A float box at the back of an underwater robot needs a removable lid that protects the foam, lamps and camera plugs inside.

The coordinates are y aft from the robot's middle and z up from the cleaned hull. The box has a rear face at y = 210.5 and a level top at z = 328.5. From there it slopes down forward at 32°, through y = 159.6, z = 326.7 and y = 132.5, z = 309.7, to an upright front face at y = 126.9. Going forward, its three edges are rounded by 22.5, 14 and 14 mm. End plates close both ends, 324 mm apart.

There are pilot holes for screws in the rear face at x = ±44 and ±137, z = 302, and in the top at x = ±155, y = 178. No load passes through the lid, but hands touch it whenever the robot comes out of the water. We need 50 a year, fit for sea water.

Four flat faces in a row can be one strip with three bends, so the lid is laser-cut from 1.5 mm aluminium 5052 and folded. At 50 a year that needs no tool of its own.

The bends turn 90°, 32° and 58°, which brings the front edge upright again. Their inside radii are 20.5, 12 and 12 mm, 2 mm less than the edges of the box. The sheet thus lies on the faces and stands clear at the corners, even if a bend comes out slightly wide.

The lid is 323.6 mm wide and drops between the end plates with 0.2 mm at each side. Four 4 mm holes at the back and two of 3.2 mm on top match the pilots, so both directions are held. Every cut edge is broken by 0.3 mm on both faces, for the hands that touch it.

The part in build123d (millimetres):

```python
"""Rear hood."""

from build123d import *

SIDES = (-1, 1)  # the robot's right and left
UP = (0, 0, 1)
FORE = (0, -1, 0)
AFT = (0, 1, 0)
END_PLAY = 0.2
BOX_X = 162
SHEET_T = 1.5
BOX_TOP = 330
EDGE_BREAK = 0.3  # on the hoods, which are handled
FRONT_EDGE = (-222, 288)
REAR_EDGE, REAR_RUNS = (212, 295), [(13, 90, 20.5), (24, 32, 12), (32, 58, 12), (10, 0, 0)]
HOOD_SCREW_X, HOOD_SCREW_Z = (-137, -44, 44, 137), (298, 302)
LID_SCREW_X = 155
LID_SCREW_Y = (-103, 178)


def facing(point, way, x_dir=None):
    """A place whose z axis points along way."""
    return Location(Plane(origin=point, x_dir=x_dir, z_dir=way))


def on(z, points, way=UP):
    """Places at the height z."""
    return [facing((x, y, z), way, (1, 0, 0)) for x, y in points]


def bosses(places, d, depth, mode=Mode.ADD):
    """Round bosses that reach from each place down its z axis."""
    with Locations(*places):
        Cylinder(d / 2, depth, align=(Align.CENTER, Align.CENTER, Align.MAX), mode=mode)


def holes(places, d, depth):
    bosses(places, d, depth, Mode.SUBTRACT)


def folded(edge, runs, inset):
    """The lines and arcs of a float hood in y and z, inset under its outer face."""
    hand = 1 if edge[0] < 0 else -1
    here, heading, path = Vector(edge[0] + hand * inset, edge[1]), Vector(0, 1), []
    for flat, angle, radius in runs:
        path.append((here, here + heading * flat))
        here = path[-1][-1]
        if angle:
            arm = heading.rotate(Axis.Z, hand * 90) * (radius + SHEET_T - inset)
            path.append(tuple(here - arm + arm.rotate(Axis.Z, -hand * angle * k / 2) for k in range(3)))
            here, heading = path[-1][-1], heading.rotate(Axis.Z, -hand * angle)
    return path


def closed(path, plane):
    """A face inside a chain of lines (two points) and arcs (three)."""
    with BuildSketch(plane) as sketch:
        with BuildLine():
            for piece, following in zip(path, [*path[1:], path[0]]):
                Line(*piece) if len(piece) == 2 else ThreePointArc(*piece)
                if (Vector(piece[-1]) - Vector(following[0])).length > 1e-6:
                    Line(piece[-1], following[0])
        make_face()
    return sketch.sketch


def hood_screws(end, inset=0):
    y = (FRONT_EDGE[0] + inset, REAR_EDGE[0] - inset)[end]
    return [facing((x, y, HOOD_SCREW_Z[end]), (FORE, AFT)[end]) for x in HOOD_SCREW_X]


def lid_screws(end, inset=0):
    return on(BOX_TOP - inset, [(s * LID_SCREW_X, LID_SCREW_Y[end]) for s in SIDES])


def hood(end, edge, runs):
    path = [*folded(edge, runs, 0), *[piece[::-1] for piece in folded(edge, runs, SHEET_T)[::-1]]]
    with BuildPart() as sheet:
        extrude(closed(path, Plane.YZ), BOX_X - END_PLAY, both=True)
        holes(hood_screws(end), 4, SHEET_T)
        holes(lid_screws(end), 3.2, SHEET_T)
    return sheet.part


sheet = hood(1, REAR_EDGE, REAR_RUNS)

with BuildPart() as broken:
    add(sheet)
    cuts = [face for face in broken.faces() if face.area < SHEET_T * sum(edge.length for edge in face.edges()) / 2]
    chamfer([edge for face in cuts for edge in face.edges() if abs(edge.length - SHEET_T) > 0.01], EDGE_BREAK)

result = broken.part
```
